Design the post that holds an equipment deck above the chassis of an indoor service robot. Four stand on a 196 mm square, so we need 800 a year.

Take the top of the chassis as zero. The chassis is 6 mm steel with a 9 mm hole, and an M8 x 20 button screw comes up through it. The deck's underside lies at 151. The deck is 3 mm aluminium, also with a 9 mm hole. On top of it, in line, stands another post with an M8 thread 18 deep in its lower end; it must clamp the deck and be carried by your post.

With the robot fully loaded and somebody pushing at its shoulder, one post sees about 300 N down or 140 N up. It must be possible to hold the post with a spanner while the next one is tightened. The air is damp at times.

A post that is tapped below and has a stud on top joins chassis, deck and next post without loose nuts. I make it from 16 mm hexagon bar, so the spanner flats come with the stock and only the ends are machined. Free-cutting steel suits the turning and tapping; zinc plating deals with the damp.

The body is 151 mm long. The lower thread is 18 deep in a 23 mm drilled hole. The M8 x 20 screw passes 6 mm of chassis and engages 14.

The upper stud is 16 long. Its first 3 mm are a 6.2 mm run-out, exactly as deep as the deck is thick, so the full thread starts where the next post does and 13 mm enters it. That run-out is the weakest section. The 140 N puts only 5 MPa on its 30 mm²; tightening governs. The next post goes on with thread lock and 10 N m, which pulls the stud with about 6.3 kN: 210 MPa, or about 280 with the twist, against at least 375 at yield for drawn bar. The 25 N m usual for an M8 screw of class 8.8 would overstretch it, so 10 N m must stand on the assembly drawing. Around the 9 mm holes the hexagon leaves at least 3.5 mm of bearing face.

CAD program (CadQuery, mm):

```python
"""Deck post."""

import math

import cadquery as cq

POST_AF = 16
POST_L = 151
STUD_L = 16
POST_TAP = 18
POST_DRILL = 23
RELIEF_D, RELIEF_W = 6.2, 3  # run-out of the M8 studs


def stud():
    """An M8 end with its run-out, standing on z = 0."""
    return (
        cq.Workplane("XY")
        .circle(RELIEF_D / 2)
        .extrude(RELIEF_W)
        .faces(">Z")
        .workplane()
        .circle(4)
        .extrude(STUD_L - RELIEF_W)
        .faces(">Z")
        .edges()
        .chamfer(1)
    )


length = POST_L

end = stud()
bore = (
    cq.Workplane("XZ")
    .polyline(
        [
            (0, 0),
            (4.5, 0),
            (4, 0.5),
            (4, POST_TAP),  # M8
            (3.4, POST_TAP),
            (3.4, POST_DRILL),
            (0, POST_DRILL + 2.05),
        ]
    )
    .close()
    .revolve(360, (0, 0), (0, 1))
)
post = (
    cq.Workplane("XY")
    .polygon(6, POST_AF / math.cos(math.pi / 6))
    .extrude(length)
    .union(end.translate((0, 0, length)))
    .cut(bore)
)

result = post
```
